In a CD changer, a hinged lift carries the player up to the disc. This part raises and lowers it. Heights are measured from the floor of the drive's housing, in mm.
- It turns on a fixed post of diameter 6 with a shoulder at 6.45 and its top at 14, under an 11 mm screw head.
- A pinion of 12 teeth, module 0.8, drives it from 28.8 away, at heights 4.6 to 11. One turn of this part takes five of the pinion.
- The lift rests on it with a ball nose of radius 2, 15 from the axis. The nose's centre must move from 15.0 up to 21.8 and stay there unpowered. It presses with about 4 N.
- A fixed prop of diameter 2.2 ends at 6.45 under the nose, 21.7 from the axis.
- A reflective sensor looks up from 5.1, 10 from the axis, a quarter turn anticlockwise from the nose, seen from above. It must tell up from down.
- The housing's wall is 26 from the axis.
- 100,000 a year.

A 60-tooth wheel gives the five-to-one ratio, and the cam stands on it as a ring cut off at a slant. Half a turn carries the nose from the ring's lowest point to its highest: 2 × 15 × tan 12.8° = 6.8 mm. At both points the track is level along its run, so the nose's 4 N does not turn the wheel and the lift stays put without power.

Wheel, ring and hub are one acetal moulding, which slides well on post and nose. The wheel is hollowed below to an even web but keeps a full rim, which runs over the prop, so the off-centre load does not tip it.

Two holes through the web, 3 mm for down and 4 mm for up, face the sensor in turn. The gate sits on a small pad beside the hub, clear of teeth and running faces.

CAD program (CadQuery, mm):

```python
"""Lift cam. A wheel with a slanted crown: half a turn raises the lift's nose.

The cam's z = 0 is the floor of the drive's housing; it is drawn with the lift down and the nose on +y.
TRAY_Z, TRAY_TOP, LIFT_DRIVE, LIFT_PIVOT and NOSE are places in the whole changer: its z = 311 is that floor, its y runs along the cam's -x.
"""

from math import atan, cos, pi, radians, sin, sqrt, tan
import cadquery as cq

RIB = 2
TRAY_Z = 337
TRAY_TOP = TRAY_Z + RIB
CAM_MARK_R = 10
MODULE = 0.8
WHEEL = 60
BACKLASH = 0.25
POST_D = 6
WHEEL_Z = 6.5
WHEEL_TOP = 10.5
POST_TOP = 14
WHEEL_GATE = 0, 6.5  # a pad beside the hub takes the gate, clear of teeth and running faces
LIFT_DRIVE = 262, 311  # y, z
LIFT_PIVOT = 306, TRAY_TOP - 2.2  # y, z
LIFT_ANGLE = 9
CAM_R, NOSE_R = 15, 2
NOSE = LIFT_DRIVE[0], LIFT_PIVOT[1] - 4  # y, z


def turned(profile):
    """Revolves (radius, z) corners about z."""
    return cq.Workplane("XZ").polyline(profile).close().revolve(360, (0, 0), (0, 1))


def gear(module, teeth, start, end, backlash=BACKLASH):
    """Involute teeth of 20 degrees, the first one on +x."""
    pitch = module * teeth / 2
    base, root, tip = pitch * cos(radians(20)), pitch - 1.2 * module, pitch + 0.9 * module

    def flank(r, tooth, side):
        roll = sqrt(max(r * r / base**2 - 1, 0))
        half = pi / 2 / teeth - backlash / 4 / pitch + tan(radians(20)) - radians(20) - roll + atan(roll)
        angle = 2 * pi * tooth / teeth + side * half
        return r * cos(angle), r * sin(angle)

    outline = cq.Workplane("XY", origin=(0, 0, start)).moveTo(*flank(root, 0, -1))
    for i in range(teeth):
        outline = (
            outline.threePointArc(flank(pitch, i, -1), flank(tip, i, -1))
            .lineTo(*flank(tip, i, 1))
            .threePointArc(flank(pitch, i, 1), flank(root, i, 1))
            .lineTo(*flank(root, i + 1, -1))
        )
    return outline.close().extrude(end - start)


def cone(d, x, y, start, end, draft):
    """A round post from z = start to z = end; it narrows on the way by the draft."""
    height = abs(end - start)
    way = cq.Vector(0, 0, 1 if end > start else -1)
    return cq.Solid.makeCone(d / 2, d / 2 - height * tan(radians(draft)), height, cq.Vector(x, y, start), way)


def big_wheel():
    groove = turned([(5.5, WHEEL_Z), (20.5, WHEEL_Z), (20.3, WHEEL_Z + 2.2), (5.7, WHEEL_Z + 2.2)])
    gate = cone(2.6, *WHEEL_GATE, WHEEL_Z + 2.2, WHEEL_Z, 1)
    return gear(MODULE, WHEEL, WHEEL_Z, WHEEL_TOP).cut(groove).union(gate)


dy, dz = NOSE[0] - LIFT_PIVOT[0], NOSE[1] - LIFT_PIVOT[1]
low = LIFT_PIVOT[1] + dy * sin(radians(LIFT_ANGLE)) + dz * cos(radians(LIFT_ANGLE))
slant = atan((NOSE[1] - low) / 2 / CAM_R)
middle = (NOSE[1] + low) / 2 - NOSE_R / cos(slant) - LIFT_DRIVE[1]

above = (
    cq.Workplane(cq.Plane(origin=(0, 0, middle), xDir=(1, 0, 0), normal=(0, sin(slant), cos(slant))))
    .rect(60, 60)
    .extrude(30)
)
crown = turned([(CAM_R - 1.7, WHEEL_TOP), (CAM_R + 1.2, WHEEL_TOP), (CAM_R + 1, 26), (CAM_R - 1.5, 26)]).cut(above)
hub = cq.Workplane("XY", origin=(0, 0, WHEEL_TOP)).circle(9.4 / 2).extrude(POST_TOP - 0.2 - WHEEL_TOP)

cam = big_wheel().union(crown).union(hub).cut(cone(POST_D + 0.25, 0, 0, 0, POST_TOP, 0.5))
for s, d in (-1, 3), (1, 4):  # mark down and up for the sensor
    mark = cq.Workplane("XY", origin=(s * CAM_MARK_R, 0, WHEEL_Z)).circle(d / 2).extrude(WHEEL_TOP - WHEEL_Z)
    cam = cam.cut(mark)

result = cam
```
